A navigation lidar has to stand level above everything else on a self-driving floor scrubber, and this bracket carries it from the top of an upright bulkhead. Taking the bulkhead's front face and top edge as datum, there are two M5 threads 22 mm each side of centre and 24 below the edge; the lidar's base plate stands on four 15 mm spacer sleeves with M4 screws, on a pattern of 96 × 56 centred 67 behind the face, and their feet are to be 8 above the edge. Lidar and plate weigh 1.2 kg with their centre 81 behind the face, a network plug 20 mm across its corners must pass down through a rubber-lined hole 63 behind the face, and 100 are needed a year.

The load is small, but any sag tilts the scan plane, so stiffness sets the section. I fold the bracket from 4 mm S235: an upright 76 mm wide on the bulkhead's front face, and a shelf that runs back over its top edge with 4 mm to spare.

The shelf widens to 116 mm to take the sleeves. The cable hole is 30 mm, which leaves a 22 mm way inside a grommet.

The weight gives 11.8 N × 81 mm = 0.96 N m, or 5 MPa in the 76 × 4 section. The shelf tilts by about 0.05°, which is 9 mm at 10 m range. The blank is laser-cut, folded once, tumbled to take off the edges, and powder-coated.

CAD program (CadQuery, mm):

```python
"""Lidar bracket, drawn in its place on the machine: x across, y to the rear, z up from the floor.
The bulkhead's front face lies at y = 469, and its top edge at z = 1198."""

import cadquery as cq

SIDES = (-1, 1)
CLEAR = {3: 3.4, 4: 4.5, 5: 5.5, 6: 6.6, 8: 9, 10: 11}  # ISO 273 clearance holes


def grid(dx, dy, x=0, y=0):
    return [(x + i * dx / 2, y + j * dy / 2) for i in SIDES for j in SIDES]


BULKHEAD_Y = 474
BULKHEAD_T = 5
LIDAR_PORT_D = 30
LIDAR_SHELF_Z = 1206
LIDAR_T = 4
LIDAR_CABLE_Y = 532
LIDAR_POSTS = grid(96, 56, y=536)
LIDAR_BOLTS = [(-22, 1174), (22, 1174)]

front = BULKHEAD_Y - BULKHEAD_T - LIDAR_T
back = front + LIDAR_T
underside = LIDAR_SHELF_Z - LIDAR_T
bend = 2 * LIDAR_T  # outer radius

# The bent sheet, in section
bracket = (
    cq.Workplane("YZ")
    .moveTo(500, LIDAR_SHELF_Z)
    .lineTo(front + bend, LIDAR_SHELF_Z)
    .tangentArcPoint((front, LIDAR_SHELF_Z - bend), relative=False)
    .lineTo(front, 1160)
    .lineTo(back, 1160)
    .lineTo(back, LIDAR_SHELF_Z - bend)
    .tangentArcPoint((front + bend, underside), relative=False)
    .lineTo(500, underside)
    .close()
    .extrude(38, both=True)
)

# The shelf
shelf = (
    cq.Workplane("XY", origin=(0, (494 + 576) / 2, LIDAR_SHELF_Z))
    .rect(2 * 58, 576 - 494)
    .extrude(-LIDAR_T)
    .edges("|Z")
    .fillet(8)
)
bracket = bracket.union(shelf)

# Holes for the lidar's posts and its cable
top = cq.Workplane("XY", origin=(0, 0, LIDAR_SHELF_Z))
bracket = bracket.cut(top.pushPoints(LIDAR_POSTS).circle(CLEAR[4] / 2).extrude(-LIDAR_T))
bracket = bracket.cut(top.center(0, LIDAR_CABLE_Y).circle(LIDAR_PORT_D / 2).extrude(-LIDAR_T))

# Bolt holes to the bulkhead
bracket = bracket.cut(
    cq.Workplane("XZ", origin=(0, front, 0)).pushPoints(LIDAR_BOLTS).circle(CLEAR[5] / 2).extrude(-LIDAR_T)
)

result = bracket
```
